- Half of the cover round a robot's base, where cable bundles roll as the robot turns. It also guides them from outside, up to radius 261 mm.
- Datum: base axis and base underside. Angles run from the front; this half spans 202° to 22°, and a matching half closes the circle.
- Below, it rests on a kerb of radius 270, top at z 88, with M6 threads at z 78 and 14°, 220° and 320°.
- Two bands inside, radius 264 to 270, lap the seams. M6 threads: z 402 and 440 at 18° and 206°; z 440 at 278° and 350°.
- It must come off sideways over foot bolts whose heads reach z 67.5.
- A turning plate above comes down to z 490.5.
- A connection box at the rear, 236 wide about 180°, reaches z 330.
- Splashes, no load; 1,000 a year.

The cover has to guide cables and come off by hand, so a thin shell is enough: 2 mm steel DC01, laser cut flat with all its holes, then rolled to 544 mm outside. That gives the 270 mm inner radius of kerb and bands.

The lower edge is at z 68, 0.5 mm above the bolt heads, so the half slides straight out. The upper edge at z 487 leaves 3.5 mm under the turning plate.

The shell stops 0.2° short of each seam. With the other half that leaves a gap of about 1.9 mm, which takes up rolling error; the bands hold the edges in line near the top.

Near 202° the lower corner is cut away up to z 332 and round to 207°, which clears the connection box. Nine holes of 6.6 mm take the M6 screws: three at the kerb and six at the bands. Black paint protects the steel.

The part in FreeCAD (millimetres):

```python
"""Near drum."""

import math
import FreeCAD as App
import Part
from FreeCAD import Vector

CLEAR = {3: 3.4, 4: 4.5, 5: 5.5, 6: 6.6, 8: 9, 10: 11, 12: 13.5, 16: 17.5, 20: 22}
DRUM_D, DRUM_T, DRUM_Z, DRUM_TOP, DRUM_LAP, DRUM_SEAM = 544, 2, 68, 487, 20, 202  # the halves slide off over the foot bolts' heads
JUNCTION_BOX_H = 266
BOX_Z = 197


def polar(r, angle, z=0):
    return Vector(r * math.cos(math.radians(angle)), r * math.sin(math.radians(angle)), z)


DRUM_FOOT_SCREWS = [(angle, DRUM_Z + DRUM_LAP / 2) for angle in (14, 30, 80, 140, 220, 320)]
BAND_SCREWS = [(DRUM_SEAM + angle, z) for angle, z in ((4, 402), (4, 440), (76, 440), (148, 440), (-4, 402), (-4, 440))]
DRUM_HOLES = DRUM_FOOT_SCREWS + [(angle + turn, z) for turn in (0, 180) for angle, z in BAND_SCREWS]


def rolled_shell(d, wall, start, end, first, span):
    """A strip rolled to an arc, from one angle on."""
    inside, outside = d / 2 - wall, d / 2
    points = [polar(r, first, z) for r, z in ((inside, start), (outside, start), (outside, end), (inside, end))]
    profile = Part.Face(Part.makePolygon(points + points[:1]))
    return profile.revolve(Vector(0, 0, 0), Vector(0, 0, 1), span)


SEAM_GAP = 0.4
DRUM_NOTCH, DRUM_NOTCH_Z = 27, BOX_Z + JUNCTION_BOX_H / 2 + 2


def drum_holes(seam):
    return [(angle, z) for angle, z in DRUM_HOLES if (angle - seam) % 360 < 180]


seam = DRUM_SEAM

drum = rolled_shell(DRUM_D, DRUM_T, DRUM_Z, DRUM_TOP, seam + SEAM_GAP / 2, 180 - SEAM_GAP)

notch = Part.makeCylinder(300, DRUM_NOTCH_Z, Vector(0, 0, 0), Vector(0, 0, 1), 2 * DRUM_NOTCH)
notch.rotate(Vector(0, 0, 0), Vector(0, 0, 1), 180 - DRUM_NOTCH)
drum = drum.cut(notch)

holes = [
    Part.makeCylinder(CLEAR[6] / 2, 10, polar(DRUM_D / 2 - 5, angle, z), polar(1, angle))
    for angle, z in drum_holes(seam)
]
drum = drum.cut(holes)

result = drum
Part.show(result)
```
